- Cover over a floor robot's left drive wheel. It keeps dirt inside the well, stops the wheel's arm at both ends, and holds a switch that feels the wheel hang.
- Datum: axle line x 0, rearward positive; y outward from the robot's middle; floor z 0.
- Tyre, arm up: 70 x 17 mm, centred at y 115, z 35.
- Arm: gearcase with its screws from y 125.5 to 144.8, top at z 58.8. It pivots at x −62.2, z 19.4 and drops 24 degrees. A 7 mm lug on it ends at x −40.2, z 57.5.
- Switch: 12.8 x 6.5 x 5.8 mm, upright, centred at x −27.5, y 132.5, foot at z 59.3.
- Screw bosses for 2.6 mm screws, top z 20: (−1, 152), (17, 152), (44.5, 108.5).
- Room: floor z 14.4, shell z 73.1, inward y 102.2, a duct from x 52. A spring runs outside y 148, z 60 to 67.
- The right-hand hood is its mirror image; cables cross that one's roof.
- Loads: 20 N up, 9 N rearward from the lug.
- 50,000 a year.

One PC-ABS moulding replaces a cover, two stops and a switch bracket.

The hood has two heights. Over the tyre it rises to z 73, with 1.6 mm of air above the rubber and a rounded rear that follows the wheel. Over the arm its roof lies at z 58.8 and is 2.5 mm thick, so the gearcase's round end comes to rest against it. The same roof's front edge ends where the lug arrives after 24 degrees, which makes the lower stop without another part.

The wall behind the arm stands at x 31. The gearcase's upper rear screw ear reaches 92.05 mm from the pivot, so it swings to x 29.88 at 20 degrees of drop. With its draft, a wall at x 30 would leave 0.07 mm there, which is less than the moulding tolerance, and an arm that catches there never reaches the switch; this wall leaves 1.07 mm. The edge of the floor's opening below it is at x 30, where the ear passes it by only 0.26 mm, so the chassis's designer is asked to move that edge to x 31 too.

The front is open below z 58.8, because the arm swings through it, so the hood doesn't hold back dirt that the tyre throws forward. The arm's designer is asked for a shield ahead of the tyre, moulded on the gearcase: 1.5 mm thick, 1.6 mm off the rubber, from the gearcase in to y 106 and, with the arm up, from z 20 to 57. That is as high as the gearcase can carry it, and 1.8 mm below the hood's front edge. Until the arm has this shield, dirt still gets out of the well in front.

The switch stands in a pocket on that roof. The lowest 3 mm grip it by 0.08 mm; above that the pocket is wider, so it pushes in by hand.

Three feet with 2.9 mm holes sit on the bosses, outside the well. Four small posts on the roof guide the cables on the right-hand hood; this one has them as its mirror image.

The front faces lean 3 degrees because the mould's parting climbs them. The other tall walls have 0.6 degrees, which keeps the well wide at the top.

The part in build123d (millimetres):

```python
"""Left wheel hood. Outward is -y here: the right-hand hood is drawn at +y and then mirrored."""

from math import acos, atan2, cos, hypot, pi, radians, sin, sqrt, tan
from build123d import *

DRAFT = 1
DEEP_DRAFT = 0.6  # tall walls, ribs and towers
PARTING_DRAFT = 3  # edges that the mould's parting climbs
WALL = 2.5
COVE = 1
CLEAR = {2.2: 2.5, 2.6: 2.9, 2.9: 3.2}
SHELL_UNDER = 73.1
FLOOR_TOP = 14.4
SWITCH = (12.8, 6.5, 5.8)
SWITCH_FOOT = 1.5
LEVER_AT = (-5.4, 5.3)
LEVER_L = 10.8
LEVER_ROLLER = (4.8, 3.4)
LEVER_PRESSED = 3.5  # degrees left at the stop of what presses it: midway between switching and bottoming
TYRE_D = 70
ARM_Y = 125.5  # the gearcase's inner face
ARM_TILT = 6
ARM_DROP = 24
PLATE = 2  # thickness of the feet
WHEEL_STAGES = ((0.5, 12, 46), (0.6, 13, 52), (0.8, 13, 50))  # module, pinion, wheel: 59 to 1
ARM_L = sum(m * (a + b) / 2 for m, a, b in WHEEL_STAGES)
ARM_R = (14.5, 23.8)
ARM_LUG, LUG_D = (-1, 22), 7
HOOD_Y, HOOD_WALL, HOOD_GAP = (102.5, 148), 1.9, 1.6  # the gap is that round the tyre
HOOD_FEET = [(-1, 152), (17, 152), (44.5, 108.5)]
FOOT_Z = 20
WELL_X = (38, 31)  # behind the tyre, behind the arm, whose screw ear swings to 29.88
LIFT_SWITCH_Y, LIFT_SWITCH_Z = 132.5, 59.3


def slope(height, draft=DEEP_DRAFT):
    return height * tan(radians(draft))


def rect(x0, x1, y0, y1, radius=0):
    with BuildSketch() as sketch:
        with Locations(((x0 + x1) / 2, (y0 + y1) / 2)):
            if radius:
                RectangleRounded(abs(x1 - x0), abs(y1 - y0), radius)
            else:
                Rectangle(abs(x1 - x0), abs(y1 - y0))
    return sketch.sketch


def around(at, length, width, radius=0):
    return rect(at[0] - length / 2, at[0] + length / 2, at[1] - width / 2, at[1] + width / 2, radius)


def disc(at, d):
    with BuildSketch() as sketch:
        with Locations(tuple(at)):
            Circle(d / 2)
    return sketch.sketch


def link(a, ra, b, rb):
    """Two circles and the tangents between them."""
    way = atan2(b[1] - a[1], b[0] - a[0])
    side = acos((ra - rb) / hypot(b[0] - a[0], b[1] - a[1]))
    on = lambda c, r, t: (c[0] + r * cos(way + t), c[1] + r * sin(way + t))
    with BuildSketch() as sketch:
        with BuildLine():
            ThreePointArc(on(a, ra, side), on(a, ra, pi), on(a, ra, -side))
            Line(on(a, ra, -side), on(b, rb, -side))
            ThreePointArc(on(b, rb, -side), on(b, rb, 0), on(b, rb, side))
            Line(on(b, rb, side), on(a, ra, side))
        make_face()
    return sketch.sketch


def prism(sketch, z0, z1, draft=DRAFT, edge=0):
    """The sketch at z0, drawn to z1 and narrowing by the draft; edge is the radius round its far end."""
    base = Plane((0, 0, z0), z_dir=(0, 0, 1 if z1 > z0 else -1))
    solid = Solid.extrude(Pos(0, 0, z0) * sketch.face(), (0, 0, z1 - z0))
    if draft:
        solid = solid.draft([f for f in solid.faces() if abs(f.normal_at().Z) < 0.5], base, draft)
    return solid.fillet(edge, solid.edges().filter_by(level(z1))) if edge else solid


def pad(sketches, z0, z1, draft=DRAFT, mode=Mode.ADD, edge=0):
    add([prism(s, z0, z1, draft, edge) for s in (sketches if isinstance(sketches, list) else [sketches])], mode=mode)


def pocket(sketches, z0, z1, draft=DRAFT, edge=0):
    pad(sketches, z0, z1, draft, Mode.SUBTRACT, edge)


def level(z):
    """Picks the edges that lie at a height."""
    return lambda edge: all(abs((edge @ t).Z - z) < 1e-4 for t in (0, 0.5, 1))


def inside_corners(builder):
    """The edges at which two faces meet in a sharp hollow."""
    met, corners = {}, ShapeList()
    for face in builder.faces():
        for edge in face.edges():
            normal = face.normal_at(edge @ 0.5)
            if edge in met and normal.cross(met[edge]).dot(edge % 0.5) < -0.5:
                corners.append(edge)
            met[edge] = normal
    return corners


def holes(places, d, z0, z1, draft=0):
    pocket([disc(p, d) for p in places], z0, z1, draft)


def arm_frame(s):
    way = Vector(cos(radians(ARM_TILT)), 0, -sin(radians(ARM_TILT)))
    return Plane(Vector(0, s * ARM_Y, TYRE_D / 2) - way * ARM_L, way, (0, s, 0)).location


def point(frame, *at):
    return (frame * Pos(*at)).position


PIVOT, HOOK = point(arm_frame(1), *ARM_LUG), point(arm_frame(1), ARM_LUG[0], -ARM_LUG[1])
ARM_TOP = TYRE_D / 2 + ARM_R[1]
DROPPED = PIVOT + (HOOK - PIVOT).rotate(Axis.Y, ARM_DROP)  # the spring's lug when the wheel hangs
PRESSED_TIP, PRESSED_ROLLER = (Vector(LEVER_AT) + Vector(LEVER_L, rise).rotate(Axis.Z, LEVER_PRESSED) for rise in (0.15, LEVER_ROLLER[1]))
LIFT_SWITCH_X = DROPPED.X + PRESSED_ROLLER.Y + sqrt((LUG_D + LEVER_ROLLER[0]) ** 2 / 4 - (LIFT_SWITCH_Z + SWITCH[0] / 2 - PRESSED_ROLLER.X - DROPPED.Z) ** 2)
LIFT_SWITCH_AT = (LIFT_SWITCH_X + SWITCH_FOOT - SWITCH[1] / 2, LIFT_SWITCH_Y)  # the middle of its case
HOOD_FRONT = (-32.3, DROPPED.X + sqrt((LUG_D / 2) ** 2 - (ARM_TOP - DROPPED.Z) ** 2) - slope(ARM_TOP - FLOOR_TOP, PARTING_DRAFT))  # x of the front faces, drawn down to the floor, beside the tyre and beside the arm


def hood_feet():
    return [link(p, 3.4, (p[0], HOOD_Y[1] - 1), 3.4) for p in HOOD_FEET[:2]] + [link(HOOD_FEET[2], 3.4, (WELL_X[0], HOOD_FEET[2][1]), 3.4)]


def make_right_wheel_hood():
    """Its roof stops the arm going up, and the roof's front edge stops it going down."""
    (inner, outer), (front, edge), top = HOOD_Y, HOOD_FRONT, TYRE_D + 3
    block = lambda x0, x1, y0, y1, z: prism(rect(x0, x1, y0, y1), FLOOR_TOP, z, DEEP_DRAFT) & prism(rect(x0, 200, 0, 200), FLOOR_TOP, z, PARTING_DRAFT)
    arched = lambda block, r: block.fillet(r, [block.edges().group_by(Axis.Z)[-1].sort_by(Axis.X)[-1]])
    (x, y), (wide, thick) = LIFT_SWITCH_AT, SWITCH[1:]
    with BuildPart() as hood:
        add(arched(block(front, WELL_X[0] + WALL, inner, ARM_Y + 1.9, top), 28))
        add(block(edge, WELL_X[1] + WALL, ARM_Y - 0.3, outer, ARM_TOP + WALL))
        fillet(inside_corners(hood), COVE)
        pad(hood_feet(), FOOT_Z, FOOT_Z + PLATE, 0)
        add(arched(prism(rect(front + 4.3, WELL_X[0], inner + HOOD_WALL, ARM_Y + 0.2), FLOOR_TOP, TYRE_D + HOOD_GAP, DEEP_DRAFT), 26.5), mode=Mode.SUBTRACT)
        pocket([rect(-50, WELL_X[1], inner + HOOD_WALL, outer - WALL)], FLOOR_TOP, ARM_TOP, DEEP_DRAFT)
        fillet(inside_corners(hood).filter_by(lambda e: e.length > 15), COVE)
        # the lift switch stands upright; the spring's lug meets its roller in the last 3 degrees of the drop
        pad(rect(x - wide / 2, x + 8.8, y - 4.6, y + 4.6), ARM_TOP, LIFT_SWITCH_Z - 1.2, 0)
        pad(rect(x - wide / 2 - 1.6, x + wide / 2 + 1.6, ARM_Y + 0.6, y + 4.6), ARM_TOP + WALL, LIFT_SWITCH_Z + 8)
        pocket(around((x, y), wide - 0.08, thick - 0.08), LIFT_SWITCH_Z + 3, LIFT_SWITCH_Z, 0)
        pocket(around((x, y), wide + 0.3, thick + 0.3), LIFT_SWITCH_Z + 8, LIFT_SWITCH_Z + 3)
        pocket(rect(x, x + 7.4, y - 1.3, y + 1.3), LIFT_SWITCH_Z + 8, LIFT_SWITCH_Z)
        pocket(rect(-50, x - wide / 2 + 0.3, y - 2.2, y + 2.2), LIFT_SWITCH_Z + 8, LIFT_SWITCH_Z - 1.2)
        pad([around((u, v), 5, 1.5) for u in (-8, 16) for v in (136.6, 145.6)], ARM_TOP + WALL, SHELL_UNDER - 2)  # cable forks
        holes(HOOD_FEET, CLEAR[2.6], FOOT_Z, FOOT_Z + PLATE)
    return hood.part


result = mirror(make_right_wheel_hood(), Plane.XZ)
```
